Between a robot joint's gear and its motor sits one ring that centres the two and keeps the gear's grease out of the motor. Zero is the rear face of the gear's flange; plus is toward the motor.

- Gear flange: 80 mm outside, 60 mm ground bore. Inside it a flexing diaphragm lies at -2.6 mm, and a thin tube of 41.7 mm bore runs forward.
- In the flange's rear face, a groove 64 to 66.8 mm across holds an O-ring of 1 mm cord, which seals on this part.
- On the flange, at 45° and every 90°, stand four screw heads, 5.5 mm across and 2 mm high, on a 74 mm circle.
- M3 threads for holding this part lie ahead of the flange on the same circle, at 15° and every 90°.
- Motor housing: front face at +4 mm, 60 mm ground bore. Windings start at +4.2 mm, 39 to 54.4 mm across.
- Twelve M3 screws at 30° from 0° clamp the whole stack.
- Motor shaft 25 mm, 4,140 rpm, with a 25 × 32 × 4 mm lip seal.
- Quantity: 1,000 a year.

Gear and motor must share an axis, so the ring has a 59.99 mm pilot on each side: 1.9 mm long into the gear flange and 2 mm into the housing. It is turned from 6061-T6 bar, with rear pilot and seal seat in one chucking, then milled and anodised.

Only 4 mm lies between the two clamped faces. Four front pockets, 2.2 mm deep, swallow the flange's screw heads. Four rear pockets of the same depth sink this ring's own low-head screws below the housing's seat, with 1.8 mm of metal under each head. All pockets are 6.35 mm wide and open at the rim. The front ones end 0.4 mm outside the O-ring's groove, so the face under the O-ring stays whole.

The seal needs 4 mm of seat plus a stop, so a 37 mm hub reaches forward inside the gear's 41.7 mm tube. The seal goes in from the rear against a 1.2 mm lip. Round the hub the front face stays 0.7 mm clear of the diaphragm. At the back, a 57 mm recess leaves 2.2 mm ahead of the windings and 1.3 mm round them.

The model, in FreeCAD:

```python
"""Adapter ring. Plus z is toward the motor; the brief's zero, the rear face of the gear's flange, is at z = 32."""

import math
import FreeCAD as App
import Part
from FreeCAD import Vector

EDGE, LEAD_IN = 0.3, 0.5  # broken edges; chamfers of pilots and seats
PILOT_PLAY = 0.01  # on the diameter of both pilots, in the gear flange and in the motor housing
CLEARANCE = {2: 2.4, 2.5: 2.9, 3: 3.4}


def around(count, first=0):
    return [first + k * 360 / count for k in range(count)]


RING_D = 80
ADAPTER_Z = 32
HOUSING_Z = 36
MOUNT_R = 37
MOUNT_ANGLES = around(12)
FLANGE_SCREW_ANGLES, ADAPTER_SCREW_ANGLES = around(4, 45), around(4, 15)
POCKET_W, POCKET_DEPTH = 6.35, 2.2
FLEX_PILOT_D = 60
SHAFT_D = 25
ADAPTER_HUB_D, ADAPTER_HUB_Z, ADAPTER_FACE_Z, ADAPTER_FLOOR_Z = 37, 28.8, 30.1, 34
SHAFT_SEAL_D, SHAFT_SEAL_W, ADAPTER_RECESS_D, SPIGOT_L = 32, 4, 57, 2
STATOR_D = 60
RIM_CHAMFER = 0.2


def profile(*corners):
    """A closed turned profile as (diameter, z) points. A third number chamfers that corner."""
    points = []
    for k, (d, z, *size) in enumerate(corners):
        if not size:
            points.append((d, z))
            continue
        for other in (corners[k - 1], corners[(k + 1) % len(corners)]):
            share = size[0] / math.hypot((other[0] - d) / 2, other[1] - z)
            points.append((d + (other[0] - d) * share, z + (other[1] - z) * share))
    return points


# The rear chamfer of the rim is cut separately, so that both rim chamfers have their seams inside pockets.
ADAPTER = profile(
    (SHAFT_D + 2, ADAPTER_HUB_Z), (ADAPTER_HUB_D, ADAPTER_HUB_Z, LEAD_IN), (ADAPTER_HUB_D, ADAPTER_FACE_Z),
    (FLEX_PILOT_D - PILOT_PLAY, ADAPTER_FACE_Z, EDGE), (FLEX_PILOT_D - PILOT_PLAY, ADAPTER_Z), (RING_D, ADAPTER_Z), (RING_D, HOUSING_Z, RIM_CHAMFER),
    (STATOR_D - PILOT_PLAY, HOUSING_Z), (STATOR_D - PILOT_PLAY, HOUSING_Z + SPIGOT_L, 0.4), (ADAPTER_RECESS_D, HOUSING_Z + SPIGOT_L, EDGE),
    (ADAPTER_RECESS_D, ADAPTER_FLOOR_Z), (SHAFT_SEAL_D, ADAPTER_FLOOR_Z, LEAD_IN), (SHAFT_SEAL_D, ADAPTER_FLOOR_Z - SHAFT_SEAL_W), (SHAFT_D + 2, ADAPTER_FLOOR_Z - SHAFT_SEAL_W))
REAR_CHAMFER = [
    (RING_D - 2 * RIM_CHAMFER - 2, ADAPTER_Z - 1), (RING_D + 2, ADAPTER_Z - 1), (RING_D + 2, ADAPTER_Z + RIM_CHAMFER + 1)]


def turned(points, seam_angle):
    """The solid of a turned profile, with its seam at the given angle."""
    corners = [Vector(d / 2, 0, z) for d, z in points]
    half = Part.Face(Part.makePolygon(corners + corners[:1]))
    solid = half.revolve(Vector(0, 0, 0), Vector(0, 0, 1), 360)
    solid.rotate(Vector(0, 0, 0), Vector(0, 0, 1), seam_angle)
    return solid


def from_rear(r, angles, z):
    """Places on a bolt circle that look to the rear."""
    return [App.Placement(Vector(0, 0, 0), App.Rotation(Vector(0, 0, 1), a))
            * App.Placement(Vector(r, 0, z), App.Rotation()) for a in angles]


def edge_pockets(angles, z, depth):
    h = POCKET_W / 2
    slot = Part.Wire([
        Part.makeLine(Vector(-h, -h, 0), Vector(h, -h, 0)),
        Part.Arc(Vector(h, -h, 0), Vector(2 * h, 0, 0), Vector(h, h, 0)).toShape(),
        Part.makeLine(Vector(h, h, 0), Vector(-h, h, 0)),
        Part.Arc(Vector(-h, h, 0), Vector(-2 * h, 0, 0), Vector(-h, -h, 0)).toShape()])
    pocket = Part.Face(slot).extrude(Vector(0, 0, depth))
    return [pocket.transformed(p.toMatrix()) for p in from_rear(MOUNT_R + POCKET_W / 2, angles, z)]


adapter = turned(ADAPTER, ADAPTER_SCREW_ANGLES[0])
adapter = adapter.cut(turned(REAR_CHAMFER, FLANGE_SCREW_ANGLES[0]))
adapter = adapter.cut(edge_pockets(FLANGE_SCREW_ANGLES, ADAPTER_Z, POCKET_DEPTH))
adapter = adapter.cut(edge_pockets(ADAPTER_SCREW_ANGLES, HOUSING_Z - POCKET_DEPTH, POCKET_DEPTH))
hole = Part.makeCylinder(CLEARANCE[3] / 2, HOUSING_Z - ADAPTER_Z + 2)
adapter = adapter.cut([hole.transformed(p.toMatrix())
                       for p in from_rear(MOUNT_R, MOUNT_ANGLES + ADAPTER_SCREW_ANGLES, ADAPTER_Z - 1)])

result = adapter
Part.show(result)
```
